We need the left side wall of a slide-in rectifier, which also cools four power packages (live at 400 V, behind 0.5 insulating pads) giving off 21 W into air flowing along its inside; 100,000 a year. From the body's front (x), centre plane (y) and underside (z), in mm, it ends at x 319 and y 53, leaves 4 x 3.5 at its lower corner for a guide, and takes a 2.5 x 3.5 key at y 45.5, z 6.2. M2.5 screws hold a 0.91 floor (y 45.5) and a cover (underside z 40.09, y 49; its 0.91 rear wall, flush with x 319, comes down to z 11) at x 37, 145, 189 and 300.5, the board (top z 6.6, y 43.7) at x 67.25, 114.75, 174 and 230, package clamps at the first two (y 42.5, z 25), and a 7 wide latch (x 25, z 32.5), which a 2 mm screwdriver frees, pushed in from the front along the wall at z 37.2; an M4 earths the board at x 286, y 42.5, a bezel barb pulls with up to 50 N at x 12.5, z 18.5, and a handle's 1.8 thick toe and tail swing inside the front end about x -2.5, z 5.5, where the wall stops them at 60 degrees.

Wall, heat sink and some fifteen fixing points in one piece call for pressure die casting in aluminium A380. Everything inside but the key's hole points toward the centre plane, so the die opens that way, with a slide for that hole and 1.5 degrees of draft on lugs, feet and pockets. The lip along the floor, 6.1 high at the wall and 2 deep, has the same 1.5 degrees: its long faces lie along the die's pull, and without draft they would drag on the steel over some 300 of length. The draft takes only 0.05 off each face at the lip's tip.

The wall is 3.5 thick, 2.5 at its outer grooves, and flat at y 49.5 where the packages press. Behind them, from x 143 to 310, four fins, 2 thick at the root and 6 deep, add surface to the air.

A lug between each pair of packages does two jobs: the board screws to its underside, and the clamp sits on its ledge and can't turn. The board's seats carry 0.6 of stock at the wall, which draft thins to 0.4 at the lugs' tips and 0.3 at the M4's, and are milled flat at z 6.6, since a cast face would bend the board.

Pockets 2.2 deep take the handle's toe and tail and leave 1.3 of wall. The barb's pocket is 1.4 deep, with a 3 mm hole through to press the barb free. The M2.5 threads are 6.2 deep, except the latch's, which runs right through the 3.5 wall.

The part in FreeCAD (millimetres):

```python
"""Mains rail."""

import FreeCAD as App
import Part
from FreeCAD import Vector
from math import cos, radians, tan

SIDES = (1, -1)
LENGTH, WIDTH, HEIGHT = 319, 106, 41
SHEET = 0.91
ROOF = HEIGHT - SHEET
STATIONS, COVER_SCREW_Y = (37, 145, 189, 300.5), 49
BASE_SCREW_Y = 45.5
THREAD = 2.5
SCREW_L = 6
EARTH_THREAD = 4
EARTH_L = 8
TAP_DRILLS, TAP_RUNOUT, TAP_CHAMFER = {THREAD: 2.05, EARTH_THREAD: 3.3}, 1.2, 0.25
WALL_Y, REBATE_Y, REBATE_Z = 49.5, 49, 3.5
LIP_Y, LIP_TOP, SEAM_X, DIE_DRAFT, ROOT_R = 47.5, 7, 12, 1.5, 0.8
GROOVES = (51, 60, 69, 78, 82, 91, 100, 109, 115, 124, 129, 133, 137, 155, 164, 173, 182, 199, 208, 217, 226, 244, 253, 262, 271)
GROOVE_W, GROOVE_DEPTH = 2.5, 1
BLOCK_L, BLOCK_Y, BLOCK_H = 6, 42, 10
KEY, KEY_AT, KEY_LEAD = (3, 4), (45.5, 6.2), 0.8  # takes the shelf's coding key
BOSS_W, BOSS_Y, BOSS_H, COLUMN_Y = 7, 41, 9, 45.5
FIN_ZS, FIN_T, FIN_DEPTH = (19, 25, 31, 37), 2, 6
FIN_SPANS = {1: [(143, 310)], -1: [(39, 87), (143, 191)]}
PAIR_PITCH = 47.5
PAD_ROWS = [(1, 91, 2), (-1, 243, 2), (-1, 114.75, 1)]  # side, middle, number of pairs
PAIRS = {rail: sorted(x + (i - (n - 1) / 2) * PAIR_PITCH for side, x, n in PAD_ROWS if side == rail for i in range(n)) for rail in SIDES}
CLAMP_Y = 42.5
CLAMP_Z = 25
CLAMP_W = 12
LUG_W, LUG_TOP, RIB_TOP, LUG_SCREW_Y, SEAT_STOCK = 5.5, CLAMP_Z - CLAMP_W / 2, CLAMP_Z + 3, 43.7, 0.6
MIDDLE_LUG, FRONT_LUG, REAR_LUG = 174, 52, 230
LUGS = {1: [*PAIRS[1], MIDDLE_LUG, REAR_LUG], -1: sorted([FRONT_LUG, *PAIRS[-1], MIDDLE_LUG])}
EARTH_AT, EARTH_LUG_W = (286, 42.5), 9  # this screw bonds the case to the earth contacts
SNAP_Z = 18.5
BARB_X = 12.5
BARB_H = 1.2
BARB_PLAY = 0.25
BARB_HOLE_D = 3  # through the rail: a screwdriver presses the barb in, to change the fan
TOE_T = 1.8
PIVOT_X = -2.5
PIVOT_Z = 5.5
SWING = 60
TOE_TOP = 7.5
CATCH_Z = 32.5
CATCH_SCREW_X = 25
RELEASE_Z = 37.2
RELEASE_R = 1.2
RAMP_L, RAMP_DEPTH = 2, 0.8  # leads the screwdriver onto the rail
GUIDE_XS, GUIDE_ZS, GUIDE_H = (10, 14), ((CATCH_Z - 5.2, CATCH_Z - 3.7), (CATCH_Z + 3.7, CATCH_Z + 6.5)), 2
STOP = [(x, PIVOT_Z + (TOE_TOP - PIVOT_Z) / cos(radians(SWING)) + (x - PIVOT_X) * tan(radians(SWING)) + 0.1) for x in (2.8, 0.6, -1)]
POCKETS = [([(-1, 2.5), (11.3, 2.5), (11.3, 13), STOP[0], STOP[2]], TOE_T + 0.4),
           ([(-1, 2.5), (2.8, 2.5), (2.8, STOP[1][1]), (-1, STOP[1][1])], TOE_T + 0.4),
           ([(-1, CATCH_Z - 3.5), (6, CATCH_Z - 3.5), (6, CATCH_Z + 3.5), (-1, CATCH_Z + 3.5)], TOE_T + 0.4),
           ([(BARB_X - BARB_PLAY, SNAP_Z - 4.7), (BARB_X + 4, SNAP_Z - 4.7), (BARB_X + 4, SNAP_Z + 4.7), (BARB_X - BARB_PLAY, SNAP_Z + 4.7)], BARB_H + 0.2)]
BOARD_Z = 5
BOARD_T = 1.6
DECK = BOARD_Z + BOARD_T


def span(u0, u1, v0, v1):
    return [(u0, v0), (u1, v0), (u1, v1), (u0, v1)]


def drafted(corners, depth, draft=DIE_DRAFT):
    """A block from the wall's inner face toward -y, narrowing; its (x, z) corners are convex and anticlockwise."""
    inset = abs(depth) * tan(radians(draft))
    root = [Vector(x, WALL_Y, z) for x, z in corners]
    tip = []
    for before, point, after in zip(root[-1:] + root[:-1], root, root[1:] + root[:1]):
        a = (point - before).normalize()
        b = (after - point).normalize()
        tip.append(point + (b - a) * (inset / a.cross(b).Length) + Vector(0, -depth, 0))
    return Part.makeLoft([Part.makePolygon(root + root[:1]), Part.makePolygon(tip + tip[:1])], True, True)


def rounded(centres, radius, normal):
    """The outline at a radius round the centres, which run anticlockwise about the normal."""
    along = [(b - a).normalize() for a, b in zip(centres, centres[1:] + centres[:1])]
    edges = []
    for i in range(len(centres)):
        a, b = centres[i - 1], centres[i]
        d, e = along[i - 1], along[i]
        start = b + d.cross(normal) * radius
        middle = b + (d - e).normalize() * radius
        end = b + e.cross(normal) * radius
        edges.append(Part.LineSegment(a + d.cross(normal) * radius, start).toShape())
        edges.append(Part.Arc(start, middle, end).toShape())
    return Part.Wire(edges)


def handed(part, side):
    return part if side > 0 else part.mirror(Vector(0, 0, 0), Vector(0, 1, 0))


def rail_pockets():
    """Room in the wall for the handle's toe and tail, the seat of the bezel's barb, and the screwdriver's ramp."""
    half = RELEASE_R + 0.4
    ramp = [(-1, WALL_Y), (RAMP_L, WALL_Y), (0, WALL_Y + RAMP_DEPTH), (-1, WALL_Y + RAMP_DEPTH)]
    points = [Vector(x, y, RELEASE_Z - half) for x, y in ramp]
    pockets = Part.Face(Part.makePolygon(points + points[:1])).extrude(Vector(0, 0, 2 * half))
    return pockets.fuse([drafted(corners, -depth) for corners, depth in POCKETS]).removeSplitter()


def key_section(grow, depth):
    """The key's outline, grown all round, at a depth below the rail's end."""
    y, z = KEY_AT
    dy, dz = KEY[0] / 2 - 0.6, KEY[1] / 2 - 0.6
    centres = [Vector(LENGTH - depth, v, w) for v, w in span(y - dy, y + dy, z - dz, z + dz)]
    return rounded(centres, 0.6 + grow, Vector(1, 0, 0))


def key_hole():
    hole = Part.makeLoft([key_section(0, 0), key_section(-BLOCK_L * tan(radians(DIE_DRAFT)), BLOCK_L)], True, True)
    lead = Part.makeLoft([key_section(KEY_LEAD, 0), key_section(-0.2, KEY_LEAD + 0.2)], True, True)
    return hole.fuse(lead)


def rail_lugs(side):
    """Place, width and inner end of each lug."""
    return [(x, LUG_W, BOSS_Y) for x in LUGS[side]] + [(EARTH_AT[0], EARTH_LUG_W, EARTH_AT[1] - EARTH_THREAD)] * (side > 0)


def is_root(edge):
    """Lengthwise edges on the wall's inner face, from the lip up to the roof."""
    middle = edge.CenterOfMass
    level = abs(edge.Vertexes[0].Z - edge.Vertexes[-1].Z) < 0.001
    return level and abs(middle.y - WALL_Y) < 0.01 and LIP_TOP - 0.01 < middle.z < ROOF - 1


def rail_casting(side):
    """Side wall and heat sink in one; both rails are drawn on the +y side."""
    back = LENGTH - SHEET - 0.2
    rail = drafted([(0, REBATE_Z), (back, REBATE_Z), (back, ROOF - 1), (back - 1, ROOF), (0, ROOF)], WALL_Y - WIDTH / 2)
    parts = [
        drafted(span(LENGTH - BLOCK_L, LENGTH, REBATE_Z, BLOCK_H), WALL_Y - WIDTH / 2),
        drafted(span(SEAM_X, LENGTH - 1, SHEET, LIP_TOP), WALL_Y - LIP_Y),
    ]
    for x0, x1 in FIN_SPANS[side]:
        for z in FIN_ZS:
            parts.append(drafted(span(x0, x1, z - FIN_T / 2, z + FIN_T / 2), FIN_DEPTH, 2 * DIE_DRAFT))
    rail = rail.fuse(parts).removeSplitter()
    rail = rail.makeFillet(ROOT_R, [edge for edge in rail.Edges if is_root(edge)])

    parts = [drafted(span(LENGTH - BLOCK_L, LENGTH, 0, BLOCK_H), WALL_Y - BLOCK_Y)]
    for x in STATIONS:
        x0, x1 = x - BOSS_W / 2, x + BOSS_W / 2
        parts.append(drafted(span(x0, x1, SHEET, SHEET + BOSS_H), WALL_Y - BOSS_Y))  # feet for the base
        parts.append(drafted(span(x0, x1, ROOF - BOSS_H, ROOF), WALL_Y - COLUMN_Y))
    for x, width, y in rail_lugs(side):
        parts.append(drafted(span(x - width / 2, x + width / 2, DECK - SEAT_STOCK, LUG_TOP), WALL_Y - y))
    for x in PAIRS[side]:
        parts.append(drafted(span(x - LUG_W / 2, x + LUG_W / 2, RIB_TOP - CLAMP_W, RIB_TOP), WALL_Y - CLAMP_Y))
    for zs in GUIDE_ZS:  # guides for the catch; the upper one also stops the screwdriver
        parts.append(drafted(span(*GUIDE_XS, *zs), GUIDE_H))
    rail = rail.fuse(parts).removeSplitter()

    rail = rail.cut(Part.makeBox(2 * LENGTH, 5, 5, Vector(-LENGTH, REBATE_Y, REBATE_Z - 5)))
    groove_l, narrowing = 2 * (HEIGHT - REBATE_Z - 1.5), 2 * GROOVE_DEPTH * tan(radians(15))
    reach = (groove_l - GROOVE_W) / 2
    slots = []
    for y, width in ((WIDTH / 2, GROOVE_W), (WIDTH / 2 - GROOVE_DEPTH, GROOVE_W - narrowing)):
        centres = [Vector(0, y, HEIGHT - reach), Vector(0, y, HEIGHT + reach)]
        slots.append(rounded(centres, width / 2, Vector(0, -1, 0)))
    groove = Part.makeLoft(slots, True, True)
    rail = rail.cut([groove.translated(Vector(x, 0, 0)) for x in GROOVES])
    rail = rail.cut(Part.makeBox(0.8, 0.8, 2 * HEIGHT, Vector(SEAM_X - 0.4, WIDTH / 2 - 0.4, -HEIGHT)))
    wall_t = WIDTH / 2 - WALL_Y
    rail = rail.cut(Part.makeCone(
        BARB_HOLE_D / 2, BARB_HOLE_D / 2 - wall_t * tan(radians(3 * DIE_DRAFT)), wall_t,
        Vector(BARB_X + 2, WIDTH / 2, SNAP_Z), Vector(0, -1, 0)))
    return rail.cut(rail_pockets()).cut(key_hole())


def rail_threads(side):
    """Mouth, direction, thread and tapped depth of each hole."""
    up, down, out = (0, 0, 1), (0, 0, -1), (0, 1, 0)
    small = ([((x, COVER_SCREW_Y, ROOF), down) for x in STATIONS]
             + [((x, BASE_SCREW_Y, SHEET), up) for x in STATIONS]
             + [((x, LUG_SCREW_Y, DECK), up) for x in LUGS[side]]
             + [((x, CLAMP_Y, CLAMP_Z), out) for x in PAIRS[side]]
             + [((CATCH_SCREW_X, WALL_Y, CATCH_Z), out)])
    return [(*hole, THREAD, SCREW_L + 0.2) for hole in small] + [((*EARTH_AT, DECK), up, EARTH_THREAD, EARTH_L)] * (side > 0)


def tapped_hole(thread, depth):
    drill, floor = TAP_DRILLS[thread], depth + TAP_RUNOUT
    profile = [(0, 0), (thread / 2 + TAP_CHAMFER, 0), (thread / 2, TAP_CHAMFER), (thread / 2, depth), (drill / 2, depth),
               (drill / 2, floor), (0, floor + 0.3 * drill), (0, 0)]
    face = Part.Face(Part.makePolygon([Vector(r, 0, z) for r, z in profile]))
    return face.revolve(Vector(0, 0, 0), Vector(0, 0, 1), 360)


side = 1

rail = rail_casting(side)
rail = rail.cut([  # the board's seats are milled flat
    Part.makeBox(EARTH_LUG_W, 2 * EARTH_LUG_W, 2 * SEAT_STOCK,
                 Vector(x - EARTH_LUG_W / 2, LIP_Y - 2 * EARTH_LUG_W, DECK - 2 * SEAT_STOCK))
    for x, _, _ in rail_lugs(side)
])
for at, along, *sizes in rail_threads(side):
    hole = tapped_hole(*sizes)
    hole.Placement = App.Placement(Vector(*at), App.Rotation(Vector(0, 0, 1), Vector(*along)))
    rail = rail.cut(hole)

result = handed(rail.removeSplitter(), side)
Part.show(result)
```
